A vacuum switch has a steel plate at each end of its alumina body. This ring joins plate to ceramic, vacuum-tight for 20 years.

- Datum: the plate's inner face, flat, 108 mm across.
- The ceramic's metallised end faces it at 10.1 mm, including 0.1 mm of filler. Its flat runs from 99 to 109 mm in diameter.
- Both joints are brazed with silver-copper at 800 °C. On cooling, the plate shrinks about 0.9 mm more in diameter than the ceramic, which must not crack.
- A steel shield's foot, 101.0 mm across, lies on the plate inside the ring. Ring and foot should centre each other cold, and the foot must not burst the ring when hot.
- Outside air presses plate and ceramic together with at most about 850 N.
- 40,000 a year.

The joint has to absorb 0.9 mm of shrinkage without loading the ceramic. I use Kovar, which expands nearly as alumina does, and make the wall only 0.6 mm thick. Its edge stands on the ceramic and follows it, while the 10 mm wall bends toward the plate. Air loads that wall with 850 N / 193 mm2 = 4.4 MPa along its height and, by squeezing it from outside, with about 0.1 MPa x 51.5 mm / 0.6 mm = 8.6 MPa round it. Both are little.

A foot turned outward to 108 mm gives a broad brazed face on the plate. It also lets me press the part from a washer by flanging up the hole, which stretches by about 22%. The ring is then annealed and sized, its sealing edge lapped flat, and all of it nickel plated so that the filler wets it.

The bore is 101.8 mm. Steel outgrows Kovar by about 101 x 9e-6 x 780 = 0.7 mm at brazing heat, so the shield's foot, with 0.8 mm of play, stays free.

CAD program (CadQuery, mm):

```python
"""Seal ring. The flat lies on the end plate; the thin edge meets the ceramic and gives as the joint cools."""

import cadquery as cq

SEAL_D, SEAL_H = 103, 10
SEAL_T, SEAL_BEND = 0.6, 0.6
SEAL_BORE = SEAL_D - 2 * SEAL_T
PLATE_D = 108
rim = PLATE_D
bore = SEAL_BORE
height = SEAL_H
thickness = SEAL_T
bend = SEAL_BEND

ring = (
    cq.Workplane("XZ")
    .moveTo(rim / 2, 0)
    .lineTo(bore / 2 + thickness + bend, 0)
    .tangentArcPoint((bore / 2, thickness + bend), relative=False)
    .lineTo(bore / 2, height)
    .lineTo(bore / 2 + thickness, height)
    .lineTo(bore / 2 + thickness, thickness + bend)
    .tangentArcPoint((bore / 2 + thickness + bend, thickness), relative=False)
    .lineTo(rim / 2, thickness)
    .close()
    .revolve(360, (0, 0), (0, 1))
)

result = ring
```
